- Joins three blades to the driven sleeve of a drone's rotor, which turns round a fixed mast at up to 1,100 rpm.
- Datum: mast axis and blade plane, z = 0; angles from the first blade.
- Sleeve: 30 mm outside, ending at z = +6, with 3.6 mm holes at z = -18 and 25°, 145°, 265°.
- Bearing: 25 × 42 × 9 mm, from z = +10 to +19; a locknut stands above it.
- Blade spindles: 12 mm, at 0°, 120°, 240°, inner ends at radius 18; level 5.1 mm cross holes at radius 29. The grips' shims bear at radius 37.
- Follower: a fork with a 6 mm gap on a 3 mm tangential pin at radius 25, z = -20, 85°.
- Room: a fixed neck ends at z = -29.
- Loads: 1.8 kN outward per blade; 10.5 N m drive; up to 70 °C.
- 50 a year.

Three pulls of 1.8 kN meet here, so the hub is one piece of 7075-T6, turned and then milled to its three arms.

Each arm is 22 mm square round a 12 mm socket, which leaves 5 mm cheeks. A level M5 bolt holds the spindle and presses on those cheeks with 1,800 / (2 × 5 × 5) = 36 MPa. Level, its hole lies where flapping strains the spindle least. The sockets are 20 mm deep and stop 2 mm short of the bore that takes the sleeve.

The hub rests on the sleeve's end at z = +6. Three dog-point screws in the skirt carry the drive: 10.5 N m / (3 × 15 mm) = 233 N each.

The bearing seat is 41.97 mm, with 3 mm of wall round it. At 70 °C the aluminium has outgrown the steel ring by 42 × 11.5 × 10⁻⁶ × 50 = 0.024 mm, which leaves a full-size ring 0.006 mm tight. A ring at its lower limit, 0.011 mm smaller, would be 0.005 mm loose, so the ring goes into the warmed hub with retaining compound. A 5.9 mm lug on the skirt enters the follower's fork. The skirt ends at z = -24, 5 mm above the neck.

The model, in build123d:

```python
"""Rotor hub."""

import math
from build123d import *

ROTOR_Z = 140
BLADE_COUNT = 3
WARM_PRESS = 0.03
LEAD_IN = 0.5
PITCHES = {2.5: 0.45, 3: 0.5, 4: 0.7, 5: 0.8, 6: 1.0}
MAIN_BEARING = (25, 42, 9)  # 71905
SLEEVE_D = 30
SLEEVE_BORE = 26
SLEEVE_TOP_Z = 146
RELIEF_D = 35
HUB_D, HUB_ARM_R, HUB_ARM_W, HUB_TOP = 48, 37, 22, 19
SKIRT_D = 40
SKIRT_DROP = 24
SKIRT_SCREW_DROP = 18
SKIRT_SCREW_AZ = 25
SPINDLE_DEPTH, CROSS_BOLT_R = 20, 29
GRIP_BEARING = (12, 21, 5)
FOLLOWER_AZ = 85
FOLLOWER_R = 25
FOLLOWER_DROP = 20
FOLLOWER_T = 7
LUG_W = 6
PIVOT_D = 3
CROSS_BOLT_FIT = 5.1
MIN = (Align.CENTER, Align.CENTER, Align.MIN)


def polar(r, angle):
    return r * math.cos(math.radians(angle)), r * math.sin(math.radians(angle))


def outward(r, angle, z=0, aside=0):
    """A place on a round piece's side, with its z pointing away from the axis."""
    return Rot(0, 0, angle) * Pos(r, aside, z) * Rot(0, 90, 0)


def turned(*outline):
    """The half section of a round piece, through (diameter, z) or (diameter, z, chamfer)."""
    points, flat = [], [Vector(c[0] / 2, c[1]) for c in outline]
    for k, corner in enumerate(outline):
        here, sides = flat[k], (flat[k - 1], flat[(k + 1) % len(flat)])
        points += [here + (side - here).normalized() * corner[2] for side in sides] if len(corner) > 2 else [here]
    with BuildSketch(Plane.XZ) as half:
        Polygon(*points, align=None)
    return half.sketch


class Drilled(BasePartObject):
    """A hole down from its place. A blind thread has its tap drill three pitches deeper."""

    def __init__(self, d, depth, blind_thread=False):
        tool = Solid.make_cylinder(d / 2, depth + 1, Plane((0, 0, -depth)))
        if blind_thread:
            tool += Solid.make_cylinder((d - PITCHES[d]) / 2, depth, Plane((0, 0, -depth - 3 * PITCHES[d])))
        super().__init__(tool, mode=Mode.SUBTRACT)


def round_inside(sketch, radius):
    """The inside corners of an outline, rounded for the cutter."""
    face = sketch.faces()[0]
    ring = lambda v: [Vector(v) + Vector(*polar(0.05, a)) for a in range(7, 360, 24)]
    return fillet([v for v in face.outer_wire().vertices() if sum(map(face.is_inside, ring(v))) > 8], radius)


ALONG_Y = Rot(-90, 0, 0)
BLADE_AZ = [360 * k / BLADE_COUNT for k in range(BLADE_COUNT)]
CROSS_BOLT = Pos(CROSS_BOLT_R, -HUB_ARM_W / 2) * Rot(90, 0, 0)  # it lies level, where flapping strains the spindle least

seat, bore, sleeve_end = HUB_TOP - MAIN_BEARING[2], MAIN_BEARING[1] - WARM_PRESS, SLEEVE_TOP_Z - ROTOR_Z
with BuildPart() as hub:
    with BuildSketch() as plan:
        Circle(HUB_D / 2)
        with PolarLocations(HUB_ARM_R / 2, BLADE_COUNT):
            Rectangle(HUB_ARM_R, HUB_ARM_W)
        round_inside(plan.sketch_local, 4.5)
    extrude(amount=HUB_ARM_W / 2, both=True)
    Cylinder(HUB_D / 2, HUB_TOP, align=MIN)
    with BuildSketch(Plane.XY.offset(-HUB_ARM_W / 2)) as skirt:
        Circle(SKIRT_D / 2)
        with Locations(Rot(0, 0, FOLLOWER_AZ)):
            Rectangle(FOLLOWER_R + FOLLOWER_T / 2, LUG_W - 0.1, align=(Align.MIN, Align.CENTER))
        round_inside(skirt.sketch_local, 2.1)
    extrude(amount=HUB_ARM_W / 2 - SKIRT_DROP)
    revolve(turned((0, -SKIRT_DROP), (SLEEVE_D + 1, -SKIRT_DROP), (SLEEVE_D, LEAD_IN - SKIRT_DROP), (SLEEVE_D, sleeve_end), (SLEEVE_BORE + 1, sleeve_end), (SLEEVE_BORE + 1, seat - 1), (RELIEF_D, seat - 1),
                   (RELIEF_D, seat), (bore, seat), (bore, HUB_TOP - LEAD_IN), (bore + 1, HUB_TOP), (0, HUB_TOP)), Axis.Z, mode=Mode.SUBTRACT)
    with Locations(*[outward(HUB_ARM_R, a) for a in BLADE_AZ]):
        Drilled(GRIP_BEARING[0], SPINDLE_DEPTH)
    with Locations(*[Rot(0, 0, a) * CROSS_BOLT for a in BLADE_AZ]):
        Drilled(CROSS_BOLT_FIT, HUB_ARM_W / 2)
        Drilled(5, HUB_ARM_W)
    with Locations(*[outward(SKIRT_D / 2, SKIRT_SCREW_AZ + a, -SKIRT_SCREW_DROP) for a in BLADE_AZ]):
        Drilled(5, 7)
    with Locations(Rot(0, 0, FOLLOWER_AZ) * Pos(FOLLOWER_R, LUG_W / 2, -FOLLOWER_DROP) * ALONG_Y):
        Drilled(PIVOT_D, LUG_W + 1)

result = hub.part
```
